A ball bearing must stay tight in an aluminium motor housing that warms from 20 to 110 °C. This part goes between the two.

Datum: the housing's shoulder, z = 0.
- Housing: bore 86, +0/-0.03, open at the far end; it can be heated for assembly. The hub round it is 97 across up to z = 13, and solid flange beyond.
- Bearing: outer ring 80 across, 18 wide, on the same shoulder; slides in by hand pressure and may not creep.
- Retainer: flat underside at z = 20, with a nose 79.8 across that reaches down to the bearing at z = 18. Four M4 screws press the nose on the bearing; the rim centres the retainer in the housing, with 0.08 of room all round.
- An O-ring of 1.5 cord lies round the outside of this part, just under the retainer, and seals against it.
- Load: 2.6 kN across from the bearing, turning or still.
- 2,500 a year.

Aluminium grows about 10e-6 per degree more than steel, so over 90 degrees the 86 mm bore opens by 0.077 mm against steel. I make the sleeve of C45, like the bearing in expansion, and 86.1 across with +0.03. In the housing's bore that is 0.10 to 0.16 tight cold, and at least 0.02 is left at 110 °C.

It is turned from tube with a wall of 3. Shrinking squeezes the bore, so the bore is skimmed again in place to 80.01, which fits the bearing closely when cold. Heat eases the squeeze by the same 0.077, and the sleeve springs back: its bore opens by 0.03 in the thin hub to 0.06 in the flange. At 110 °C the ring therefore has 0.04 to 0.07 of play, and the bore alone no longer holds it.

The retainer's clamp must keep the ring from creeping. A turning load rolls the ring round in its play as soon as it can shift it sideways, so friction on the clamp's two faces must hold the whole load: at 0.12 that takes 2.6 / (2 x 0.12) = 11 kN. Four M4 screws of class 8.8, tightened to 3 N m, give about 16 kN cold. Hot, the housing outgrows bearing and nose by 0.018; screws and retainer are sprung by about 0.05, so some 10 kN is left. That is too little: under the full load the ring may still shift sideways by half its play, up to 0.035, and creep. The screws must be of class 10.9, tightened to 4.5 N m: that gives about 24 kN cold and, less the same 6, 18 kN hot.

The length is 19.8. It ends 0.2 below the retainer, so it never takes the clamping force from the bearing, yet it reaches far enough to back the O-ring. The nose enters it with 0.1 of room all round. Chamfers lead sleeve and bearing in.

CAD program (FreeCAD, mm):

```python
"""Front bearing sleeve."""

import FreeCAD as App
import Part
from FreeCAD import Vector

LEAD = 0.5  # lead-in chamfers
FRONT_BEARING = (40, 80, 18)
SEAT_WALL = 3
SEAT_L = 19.8
SEAT_EDGE = 0.3
SHRINK = 0.1
FRONT_PLAY = 0.01


def sleeve_section(bearing, play):
    inner, outer = (bearing[1] + play) / 2, (bearing[1] + SHRINK) / 2 + SEAT_WALL
    return [(inner, 0), (outer - LEAD, 0), (outer, LEAD), (outer, SEAT_L - SEAT_EDGE), (outer - SEAT_EDGE, SEAT_L), (inner + LEAD, SEAT_L), (inner, SEAT_L - 2 * LEAD)]


section = sleeve_section(FRONT_BEARING, FRONT_PLAY)

points = [Vector(x, 0, z) for x, z in section]
profile = Part.Face(Part.makePolygon(points + points[:1]))
body = profile.revolve(Vector(0, 0, 0), Vector(0, 0, 1), 360)

result = body
Part.show(result)
```
